The camera's wires leave a hollow axle sideways and must turn down into a cable connector. We need the piece that makes this corner, watertight at 60 m.

The axle ends in a 19 mm stub with a 12 mm bore, 12.3 mm deep. In that bore an O-ring lies 7 to 8.3 mm from the end. An M3 set screw comes in radially 3.5 mm from the end. The stub's end face has a curved slot, 2 mm deep on a 7.7 mm radius, that allows a 2 mm pin 35 degrees of swing. The piece must swing through that range by hand and not pull out.

The connector has an M10 x 1 thread, 6 mm long, and seals under a 14 mm hexagon. A wire coupling 6.8 mm across, in a thin sleeve, is bonded inside on the axle's line. 40 a year.

Two bores that meet at a right angle in one block make the corner, so I mill it from 6061-T6 and anodise it.

A spigot, 11.94 mm across and 12 mm long, fills the axle's bore and squeezes the O-ring; its 0.5 mm chamfer lets it pass the ring. At 6 bar the water pushes it inwards with 0.6 x 113 = 68 N, so the set screw only has to stop it being pulled out. The screw's tip stands in a 3.2 mm wide groove, which lets the elbow swing. A 2 mm pin, in a reamed hole at 7.7 mm radius, runs in the stub's slot and limits the swing.

A 7.5 mm bore takes the coupling in its sleeve and leaves 1.45 mm of wall under the groove. From the flat foot, 13.5 mm below the axis, a 9 mm bore meets it, threaded M10 x 1 for 8 mm. The body is 19.5 x 16 mm, which leaves 3 mm beside that thread.

CAD program (CadQuery, mm):

```python
"""Elbow."""

import math
import cadquery as cq

FIT = 0.02
POINT = math.tan(math.radians(20))  # 140 degree drill point
STUB_END = 38
ELBOW_D = 19.5
ELBOW_W = 16
ELBOW_DROP = 13.5
SPIGOT_D, SPIGOT_L, STUB_SCREW_Z, WIRE_WAY, SPIGOT_GROOVE = 12, 12, 34.5, 7.5, (10.4, 3.2)
STOP_D = 2
STOP_IN = 4.2
STOP_R = 7.7


def drill(d, depth):
    """A pointed drill, up from the origin."""
    return (
        cq.Workplane("XZ")
        .polyline([(0, 0), (d / 2, 0), (d / 2, depth), (0, depth + POINT * d / 2)])
        .close()
        .revolve(360, (0, 0, 0), (0, 1, 0))
    )


def reamed(d, depth):
    """Blind pin holes, drilled 1 deeper."""
    return drill(round(d - 0.1, 1), depth + 1).union(cq.Workplane("XY").circle(d / 2).extrude(depth))


def collar_groove(d, z, width):
    """A groove round a shaft."""
    return cq.Workplane("XY", origin=(0, 0, z)).circle(d / 2 + 3).circle(d / 2).extrude(width)


ELBOW_FOOT = cq.Plane(origin=(0, -ELBOW_DROP, ELBOW_W / 2), xDir=(1, 0, 0), normal=(0, -1, 0))
ELBOW_GROOVE = (SPIGOT_GROOVE[0], STUB_SCREW_Z - STUB_END - SPIGOT_GROOVE[1] / 2, SPIGOT_GROOVE[1])  # the set screw's tip stands in it

spigot = (
    cq.Workplane("XY")
    .circle(SPIGOT_D / 2 - 0.03)
    .extrude(-SPIGOT_L)
    .faces("<Z")
    .edges()
    .chamfer(0.5)
    .cut(collar_groove(*ELBOW_GROOVE))
)

elbow = (
    cq.Workplane("XY")
    .moveTo(-ELBOW_D / 2, -ELBOW_DROP)
    .lineTo(ELBOW_D / 2, -ELBOW_DROP)
    .lineTo(ELBOW_D / 2, 0)
    .threePointArc((0, ELBOW_D / 2), (-ELBOW_D / 2, 0))
    .close()
    .extrude(ELBOW_W)
    .union(spigot)
    .cut(reamed(STOP_D + FIT, STOP_IN).translate((0, STOP_R, 0)))
    .cut(drill(WIRE_WAY, SPIGOT_L + ELBOW_W / 2).translate((0, 0, -SPIGOT_L)))
    .cut(
        drill(9, ELBOW_DROP + 1)
        .rotate((0, 0, 0), (1, 0, 0), -90)
        .translate((0, -ELBOW_DROP, ELBOW_W / 2))
    )
    .cut(cq.Workplane(ELBOW_FOOT).circle(10 / 2).extrude(-8))  # M10 x 1
)

result = elbow
```
